This link carries a display's tilt joint out from the swivel of a monitor arm. Datum: its lower face on the swivel axis; x toward the display. Sizes in mm.

- Swivel: an 18 mm steel pin, pressed in 18 deep from below and 18.025 js6 there, carries 30 N m. The part below has flat sides 30 apart, its top 1 under the datum; the swivel must stop on them at 90 degrees each way.
- Tilt axis: crosswise at x 52.5, z 14, with an M8 bolt through it. A yoke straddles the joint. One ear bears at 25 from the middle on a friction washer, 41 × 1.5 with a 16.3 bore. On the other side a 24 mm washer must seat 13 from the middle.
- Two torsion springs, coils 29 in mean diameter, 3.5 wire, lie round the axis from 2.4 to 23.2 each side of the middle. Each rests a 13 mm leg here.
- A stop lug on the yoke, 4.4 wide, needs 50 degrees up and 20 down. With the display upright, its top runs from 11 forward of the tilt axis and 8 below it to 22 forward and 7 below, and its underside lies on a ray from the axis, 54 degrees below x.

The display turns the joint with 19 N m. 30,000 a year.

The tilt joint becomes a barrel, 42 mm across and 47 mm wide, die-cast in A380 in one piece with the neck. Its end lies 23.5 mm from the middle, so the friction washer fills the gap to the ear. A 16 mm spigot centres the washer.

Each side of the barrel is a pocket round a 24 mm hub, and the spring's coil fits between hub and wall. A web of 4.4 mm divides the pockets. One hub runs out to the friction washer. The other stops at 13 mm to seat the bolt's washer inside the barrel. An opening toward the display lets the spring legs out, and its edges stop the yoke's lug at both ends of the tilt.

The press fit carries the whole display, so the pin's bore is held to H6 and has a ring round it, 28.8 mm across at the top and 27.4 mm at the mouth, which leaves at least 4.7 mm of wall. Two feet, 5.8 mm deep, reach down beside the part below and stop the swivel.

The part in CadQuery (millimetres):

```python
"""Swivel link."""

from math import cos, radians, sin, tan
import cadquery as cq

TILT_UP = 50
TONGUE = 15
KNUCKLE_D = 32
PIN_D = 18
PIN_HEAD_L = 18
NECK_H, TILT_X, TILT_Z, BARREL_D, BARREL_W = 22.5, 52.5, 14, 42, 47
BARREL_WEB = 2.2
TILT_BORE = 8.2
HUB_END = -13
WASHER_T = 1.5
SPIGOT_D = 16
WIRE = 3.5
COIL_R = 14.5
SEAT_ANGLE = -115
Y, Z = cq.Vector(0, 1, 0), cq.Vector(0, 0, 1)
SIDES = (1, -1)


def slope(angle):
    return tan(radians(angle))


def turned(point, angle):
    a = radians(angle)
    return point[0] * cos(a) - point[1] * sin(a), point[0] * sin(a) + point[1] * cos(a)


def peg(at, way, d, length, draft=0):
    at = cq.Vector(at)
    if draft:
        return cq.Solid.makeCone(d / 2, d / 2 - length * slope(draft), length, at, way)
    return cq.Solid.makeCylinder(d / 2, length, at, way)


SEAT_R = COIL_R + WIRE / 2
LUG_TOP = [(11, -8), (22, -7)]  # the yoke's stop lug runs in the barrel's opening
STOP_ANGLE = -74  # the edge of the barrel's web that ends the tilt downward
NECK_R, PIN_SEAT = KNUCKLE_D / 2 + 0.2, PIN_HEAD_L + 0.2


def barrel_room():
    """Pockets for the tilt springs and the opening for their legs, from the tilt axis"""
    top = [turned(p, TILT_UP) for p in LUG_TOP]
    opening = [(0, 0), turned((SEAT_R, 5), SEAT_ANGLE), turned((SEAT_R, 23), SEAT_ANGLE), (30, -5), top[1], top[0]]
    web = (
        cq.Workplane("XZ")
        .polyline([(0, 0), turned((30, 0), SEAT_ANGLE), turned((30, 0), STOP_ANGLE)])
        .close()
        .extrude(BARREL_WEB, taper=1)
        .mirror("XZ", union=True)
    )
    room = (
        cq.Workplane("XZ")
        .polyline(opening)
        .close()
        .extrude(BARREL_W + 10, taper=-1)
        .mirror("XZ", union=True)
        .cut(web)
    )
    for s in SIDES:
        room = room.union(peg((0, s * BARREL_W / 2, 0), Y * -s, BARREL_D - 6, BARREL_W / 2 - BARREL_WEB, 2))
    for s, end in ((1, BARREL_W / 2 + 2), (-1, -HUB_END)):
        room = room.cut(peg((0, 0, 0), Y * s, 24, end, 1.5))
    return room


def neck_pocket():
    return (
        cq.Workplane("XY", origin=(19.5, 0, 0))
        .placeSketch(cq.Sketch().rect(21, KNUCKLE_D - 12).vertices().fillet(1.5))
        .extrude(NECK_H - 3.5, taper=2)
        .cut(peg((0, 0, NECK_H), Z * -1, PIN_D + 11, NECK_H, 2))  # the wall round the pressed pin
    )


def swivel_link_casting():
    r, axis = NECK_R, cq.Vector(TILT_X, 0, TILT_Z)
    link = cq.Workplane("XY")
    for way, h in ((1, NECK_H - TILT_Z), (-1, TILT_Z)):
        neck = (
            cq.Workplane("XY", origin=(0, 0, TILT_Z))
            .center((TILT_X - 8) / 2, 0)
            .rect(TILT_X - 8, 2 * r)
            .extrude(way * h, taper=1)
        )
        link = link.union(peg((0, 0, TILT_Z), Z * way, 2 * r, h, 1)).union(neck)

    # feet that stop the swivel against the flat sides of the part below
    ramp = (
        cq.Workplane("XZ")
        .polyline([(TONGUE, 0), (TONGUE, -5.8), (TONGUE + 4, -5.8), (TONGUE + 13, 0)])
        .close()
        .extrude(r, both=True)
    )
    for s in SIDES:
        stop = (
            cq.Workplane("XY")
            .center(TONGUE + 7, s * (r - 3.1))
            .rect(14, 5.6)
            .extrude(-5.8, taper=1)
            .intersect(ramp)
        )
        link = link.union(stop)

    link = (
        link.union(peg(axis - Y * (BARREL_W / 2), Y, BARREL_D, BARREL_W))
        .cut(barrel_room().translate(axis))
        .union(peg(axis + Y * (BARREL_W / 2), Y, SPIGOT_D, WASHER_T - 0.3, 2))  # centres the friction washer
        .cut(neck_pocket())
        .cut(peg((0, 0, 0), Z, PIN_D - 0.6, PIN_HEAD_L + 0.6, 1.5))
    )
    for s in SIDES:
        link = link.cut(peg(axis + Y * (s * (BARREL_W / 2 + 2)), Y * -s, TILT_BORE - 0.3, BARREL_W / 2 + 2, 1.2))
    return link


result = (
    swivel_link_casting()
    .cut(peg((0, 0, 0), Z, PIN_D, PIN_SEAT))
    .cut(peg((TILT_X, -BARREL_W, TILT_Z), Y, TILT_BORE, 2 * BARREL_W))
)
```
